- Job: seals a ring of samarium-cobalt magnets on its hub, so that the pumped oil never reaches them.
- Datum: the hub's nose end. The nose is 19.96 in diameter and 1.5 long. The magnets lie from 2 to 22, outside diameter 44.9. The hub's collar lies from 22 to 24, diameter 44.96. The hub is 430 stainless.
- The sleeve must join the hub oil-tight at nose and collar, without overheating the magnets.
- Room: it spins inside a fixed shell of 49 bore. The driving magnets are outside that shell, so every millimetre between the two magnet rings costs torque.
- Speed 3400 rpm.
- Thermal oil all round, −25 to 200 °C, up to 3 bar from outside.
- Needed: 400 a year.

This is a thin can in the gap of a magnetic coupling, so it must be non-magnetic, weldable and no thicker than it needs to be. I turn it in 316 from bar, in two chuckings: a 24 mm long pot with a 1 mm wall and a 1.5 mm floor.

With a 45 mm bore the wall brings the outside to 47 mm and leaves 1 mm a side to the shell. A 2 mm wall would touch it. Strength isn't the limit: 3 bar from outside gives 0.3 x 47 / (2 x 1) = 7 MPa.

The floor is as thick as the hub's nose is long, so the two end flush for the weld, and it stays 0.5 mm clear of the magnets. The 20 mm hole and the 45 mm bore each have 0.02 mm of play a side on the hub. Both seams are pulse-welded between copper chills, which keep the heat out of the magnets. A small chamfer inside the open end leads the sleeve over the collar.

The model, in build123d:

```python
"""Rotor sleeve. Shuts the inner magnets in: it is pulse-welded all round to the hub's nose and to its collar, between copper chills."""

import math
from build123d import *

LEAD_IN = 0.5  # chamfer of turned pieces
HUB_L = 24
ROTOR_BORE = 45
ROTOR_FLOOR = 1.5
ROTOR_HOLE = 20


def turn(*points, mode=Mode.ADD):
    """Revolves the outline (radius, z) about z."""
    revolve(Face(Wire.make_polygon([(r, 0, z) for r, z in points])), Axis.Z, mode=mode)


def rims(piece, *circles):
    """The edges of a turned piece at these (radius, z)."""
    return [edge for edge in piece.edges().filter_by(GeomType.CIRCLE) if any(math.dist((edge.radius, edge.arc_center.Z), circle) < 0.001 for circle in circles)]


bore, hole = ROTOR_BORE / 2, ROTOR_HOLE / 2
with BuildPart() as sleeve:
    turn((hole, 0), (bore + 1, 0), (bore + 1, HUB_L), (bore, HUB_L), (bore, ROTOR_FLOOR), (hole, ROTOR_FLOOR))
    chamfer(rims(sleeve, (bore, HUB_L)), LEAD_IN)

result = sleeve.part
```
